- Purpose: hold the wheel-motor driver of a small indoor robot above two moving suspension arms.
- Datum: the point on the base plate's top under the driver's centre; x across the robot.
- Driver: 0.4 kg, flange 143 × 72 mm and 2 mm thick, four M4 holes at 132 × 50. It is screwed on from above with M4 × 8 screws, when nobody can reach underneath.
- Base plate: four tapped M4 holes at 40 × 50. The plate is solid only within x = ±37.5.
- Arms: they lie from x = ±41 outward and rise up to 10 mm above the plate's top, under the driver's ends. They are highest at their front ends, 21 mm ahead of the datum, and rise only 5.5 mm at the driver's rear screws.
- Cables plug into the driver's top, so it should sit low.
- Dry interior, light vibration. 3,000 a year.

The driver is wider than the solid strip it can stand on, so the bracket is a hat turned upside down: a narrow foot with two raised wings. The load is only 4 N. Galvanised sheet of 1.5 mm, laser cut and folded four times, carries it and needs no further coating.

The foot is 66 mm wide. That keeps it on the 75 mm strip and leaves 8 mm to the arms at each side. The wings' tops are 14 mm above the plate and their undersides 12.5 mm, so an arm that rises 10 mm passes 2.5 mm below the sheet. More height would only take room from the plugs.

The wings carry four M4 clinch nuts in 5.4 mm holes, because no spanner gets under them once the bracket is down. The nuts hang 2 mm below the wings, to 10.5 mm above the plate, and the ends of the driver's 8 mm screws reach down to 8 mm. The front screws stand 25 mm ahead of the datum and so clear the arms' ends by 2 mm; at the rear screws the arms rise 5.5 mm and stay 2.5 mm below. Screws of 12 mm would strike the arms there, so none longer than 8 mm may be fitted. The foot has four 4.5 mm clearance holes, which are screwed before the driver covers them. The bracket is 72 mm deep, like the driver, and its outer corners are rounded to 4 mm.

The model, in FreeCAD:

```python
"""Driver bracket."""

import FreeCAD as App
import Part
from FreeCAD import Vector

CLEAR = {3: 3.4, 4: 4.5, 5: 5.5, 6: 6.6, 8: 9}  # ISO 273 clearance holes
TRAY_T = 1.5
DRIVER = (120, 72, 30)
DRIVER_HOLES = (132, 50)
DRIVER_LIFT, DRIVER_FOOT, DRIVER_FOOT_HOLES = 14, 66, (40, 50)  # the bracket holds the driver over the arms
CLINCH_HOLE = 5.4


def bent(points, t, width):
    """A bent sheet, centred on the XZ plane. The points are the corners of one face, the metal lies to their left, and the inside radius is t."""
    near = [Vector(x, 0, z) for x, z in points]
    normals = [Vector(a.z - b.z, 0, b.x - a.x).normalize() for a, b in zip(near, near[1:])]
    far = [p + (m + n) * (t / (1 + m.dot(n))) for p, m, n in zip(near, normals[:1] + normals, normals + normals[-1:])]
    section = Part.Face(Part.makePolygon(near + far[::-1] + near[:1]))
    section.translate(Vector(0, -width / 2, 0))
    sheet = section.extrude(Vector(0, width, 0))
    inside, outside = [], []
    for p, q, m, n in zip(near[1:], far[1:], normals, normals[1:]):
        left = m.x * n.z - m.z * n.x > 0
        inside.append(q if left else p)
        outside.append(p if left else q)
    for corners, radius in ((inside, t), (outside, 2 * t)):
        edges = [e for e in sheet.Edges if any((e.CenterOfMass - c).Length < 1e-3 for c in corners)]
        sheet = sheet.makeFillet(radius, edges)
    return sheet


def holes(spacing, radius):
    return [
        Part.makeCylinder(radius, DRIVER_LIFT + 2, Vector(x * spacing[0] / 2, y * spacing[1] / 2, -1))
        for x in (-1, 1)
        for y in (-1, 1)
    ]


end, foot, wing = DRIVER_HOLES[0] / 2 + 8, DRIVER_FOOT / 2, DRIVER_LIFT - TRAY_T
bracket = bent([(-end, wing), (-foot, wing), (-foot, 0), (foot, 0), (foot, wing), (end, wing)], TRAY_T, DRIVER[1])
ends = [
    e
    for e in bracket.Edges
    if abs(abs(e.CenterOfMass.x) - end) < 1e-3 and abs(abs(e.CenterOfMass.y) - DRIVER[1] / 2) < 1e-3
]
bracket = bracket.makeFillet(4, ends)
bracket = bracket.cut(holes(DRIVER_FOOT_HOLES, CLEAR[4] / 2) + holes(DRIVER_HOLES, CLINCH_HOLE / 2))

result = bracket
Part.show(result)
```
